- Closes the outer side of a humanoid's right knee and hides the end of its axle.
- All positions from the knee axis in the leg's middle plane: out, back, up; mm.
- Axle cap: 47 across, standing from 37 to 39 out, and fixed to the thigh. That is with a shim of 0.5 under it; the shim is chosen from 0.1 to 1, so the cap's face may lie from 38.6 to 39.5. The thigh's round boss under it is 49 across and ends at 36.5.
- One M3 thread in the thigh's rib: 21 back, 29 up, face at 32 out.
- The leg's outer surface lies about 44 out here; the cover continues it.
- The thigh's front cover ends 0.4 above a line from 30 forward, 10 up to 22 back, 50 up, which then climbs more steeply to 39 back, 77 up. A narrow, even seam should show.
- The shin's front cover turns about the knee axis and swings past in front and below, 45 from the axis at the nearest.
- Knocks and hands only; painted; 150 a year.

One thread and one round cap are all there is to hold on to, so the cover uses both. A shallow socket of 47.5 mm fits over the cap with 0.25 mm of play all round, and one M3 screw fixes the rest. The screw alone would let the cover turn.

The socket is deep enough for the thickest shim: its floor lies at 39.8 out and the cap's face then at 39.5, which leaves 0.3 mm. A floor at 39.3 would clear the cap on the shim of 0.5, but on the thickest one the cover would land on the cap 0.2 mm before its post met the rib.

The shell is 2.5 mm thick and follows the leg's surface. Behind it the socket is backed by about 3.3 mm of solid material at the axis and about 1.7 mm at its rear edge, where the surface curves in, and the screw has a post with a well that sinks its head. In a mould that lump would sink and mark the painted face.

Sintered PA12 takes thick and thin side by side and needs no tool, which suits 150 a year of one hand. Paint covers its grain.

CAD program (CadQuery, mm):

```python
"""Right knee cover.

The origin lies on the hip's axis, 350 above the knee's, in the leg's middle plane; y runs back and z up.
The left cover is drawn, with x outward, and mirrored at the end, so that outward is then -x.
"""

import math
import cadquery as cq

THIGH = 350
WALL = 2.5
SEAM = 0.8
THIGH_ROWS = [(-389, -43, 43, -50, 37, 4.5, 5), (-335, -44, 45, -62, 38, 4, 5), (-280, -45, 50, -70, 41, 4.2, 4.5), (-200, -47, 58, -79, 44, 4.2, 4), (-120, -51, 67, -87, 59, 4.2, 4), (-60, -58, 79.5, -90, 81, 4.4, 4.2), (-10, -62, 80, -89, 89, 4.5, 4.5), (89, -62, 80, -89, 89, 4.5, 4.5)]
THIGH_BOTTOM, THIGH_TOP = (38, 0, 1), (89, 0.03, 1)  # depth, share in x, in y
CLEAR = {2: 2.4, 2.5: 2.9, 3: 3.4, 4: 4.5, 5: 5.5, 6: 6.6}  # ISO 273 medium
KNEE_BOSS = 49
KNEE_CHEEK = 36.5
KNEE_RIB = 32
KNEE_SHIM = (37, 47, 0.5)
KNEE_CAP_T = 2
KNEE_CAP_FACE, KNEE_COVER_POSTS = KNEE_CHEEK + KNEE_SHIM[2] + KNEE_CAP_T, [(21, -321)]
POST_D = 10
WELL_D = 6.4


def rods(a, b, d, spots):
    """Cylinders from a to b along x, at spots (y, z)."""
    return cq.Workplane("YZ", origin=(a, 0, 0)).pushPoints(spots).circle(d / 2).extrude(b - a)


def section(z, x0, x1, y0, y1, front, back, count=28):
    """The closed outline at height z. Fullness: 2 an ellipse, 3 full, 6 nearly square."""
    points, middle = [], (y0 + y1) / 2
    for k in range(count):
        angle = math.radians(90 + (k + 1.5) * 360 / count)
        c, s = math.cos(angle), math.sin(angle)
        n, reach = (front, middle - y0) if s < 0 else (back, y1 - middle)
        r = (abs(c) ** n + abs(s) ** n) ** (-1 / n)
        points.append(cq.Vector((x0 + x1 + (x1 - x0) * r * c) / 2, middle + reach * r * s, z))
    return cq.Wire.assembleEdges([cq.Edge.makeSpline(points, periodic=True, parameters=list(range(count + 1)))])


def rounded(row, depth, in_x, in_y):
    """Rows that close an end over depth: x and y shrink as on a circle, each by its share."""
    z, x0, x1, y0, y1, *n = row
    x, y, out = (x0 + x1) / 2, (y0 + y1) / 2, []
    for f in (0.1, 0.2, 0.35, 0.5, 0.65, 0.78, 0.88, 0.95, 0.99, 1):
        g, h = 1 - (1 - f) * in_x, 1 - (1 - f) * in_y
        out.append((z + depth * (1 - math.sqrt(1 - f * f)), x + (x0 - x) * g, x + (x1 - x) * g, y + (y0 - y) * h, y + (y1 - y) * h, *n))
    return out


def even(rows, step):
    """Rows at even steps, on curves that pass through the given ones and never overshoot them."""
    steps = [math.hypot(b[0] - a[0], max(abs(v - u) for u, v in zip(a[1:5], b[1:5]))) for a, b in zip(rows, rows[1:])]
    rates = [[(v - u) / h for u, v in zip(a, b)] for a, b, h in zip(rows, rows[1:], steps)]
    slopes = [rates[0], *([2 * p * q / (p + q) if p * q > 0 else 0 for p, q in zip(a, b)] for a, b in zip(rates, rates[1:])), rates[-1]]
    run, out = [sum(steps[:k]) for k in range(len(steps) + 1)], []
    count = min(max(round(run[-1] / step), 12), 36)
    for i in range(count):
        s = i * run[-1] / (count - 1)
        k = min(sum(r <= s for r in run), len(steps)) - 1
        t, h = (s - run[k]) / steps[k], steps[k]
        out.append([(1 + 2 * t) * (1 - t) ** 2 * a + t * (1 - t) ** 2 * h * p + t * t * (3 - 2 * t) * b + t * t * (t - 1) * h * q for a, b, p, q in zip(rows[k], rows[k + 1], slopes[k], slopes[k + 1])])
    return out


def thigh_body(wall=0, step=16):
    """The solid that lies wall under the thigh's outer face."""
    rows, last = THIGH_ROWS, len(THIGH_ROWS) - 1
    near = [(rows[max(k - 1, 0)], rows[min(k + 1, last)]) for k in range(last + 1)]
    rows = [(r[0], *(r[i] + wall * math.hypot(1, (b[i] - a[i]) / (b[0] - a[0])) * (1 if i % 2 else -1) for i in range(1, 5)), *r[5:]) for r, (a, b) in zip(rows, near)]
    for way, (depth, in_x, in_y) in ((1, THIGH_BOTTOM), (-1, THIGH_TOP)):
        first, *rest = rows[::way]
        first = (first[0] + way * wall, *first[1:])
        rows = (rounded(first, way * (depth - wall), in_x, in_y) + rest)[::way]
    return cq.Workplane(obj=cq.Solid.makeLoft([section(*row) for row in even(rows, step)]))


def knee_slope():
    return (
        cq.Workplane("YZ", origin=(-80, 0, 0))
        .polyline([(-90, -312), (-36, -356), (-26, -384), (-25, -400), (-90, -400)])
        .close()
        .extrude(160)
        .edges(cq.selectors.NearestToPointSelector((0, -36, -356)))
        .fillet(10)
    )


def below_red(gap):
    return (
        cq.Workplane("YZ", origin=(34, 0, 0))
        .polyline([(-140, -436 - gap), (-30, -340 - gap), (22, -300 - gap), (300, 140), (300, -440)])
        .close()
        .extrude(46)
        .edges("|X")
        .edges(cq.selectors.BoxSelector((30, -35, -345 - gap), (84, 27, -295 - gap)))
        .fillet(10)
    )


def make_left_knee_cover():
    """Its socket sits over the cap of the knee's axle, and one screw holds it."""
    knee = [(0, -THIGH)]
    middle = thigh_body(WALL / 2)
    cover = below_red(SEAM / 2).intersect(thigh_body()).cut(thigh_body(WALL)).cut(knee_slope())
    cover = (
        cover.union(rods(KNEE_CHEEK, 60, KNEE_BOSS + 2, knee).intersect(middle))
        .cut(rods(0, KNEE_CAP_FACE - KNEE_CAP_T, KNEE_BOSS + 4, knee))
        .cut(rods(0, KNEE_CHEEK + 1 + KNEE_CAP_T + 0.3, KNEE_SHIM[1] + 0.5, knee))  # clears the cap on the thickest shim, 1
    )

    # Screw post from a face of the frame out to the skin, with a well for the head
    far = KNEE_RIB + 90
    return (
        cover.union(rods(KNEE_RIB, far, POST_D, KNEE_COVER_POSTS).intersect(middle))
        .cut(rods(KNEE_RIB + WALL, far, WELL_D, KNEE_COVER_POSTS))
        .cut(rods(KNEE_RIB, KNEE_RIB + WALL, CLEAR[3], KNEE_COVER_POSTS))
    )


piece = make_left_knee_cover()

result = piece.mirror("YZ")
```
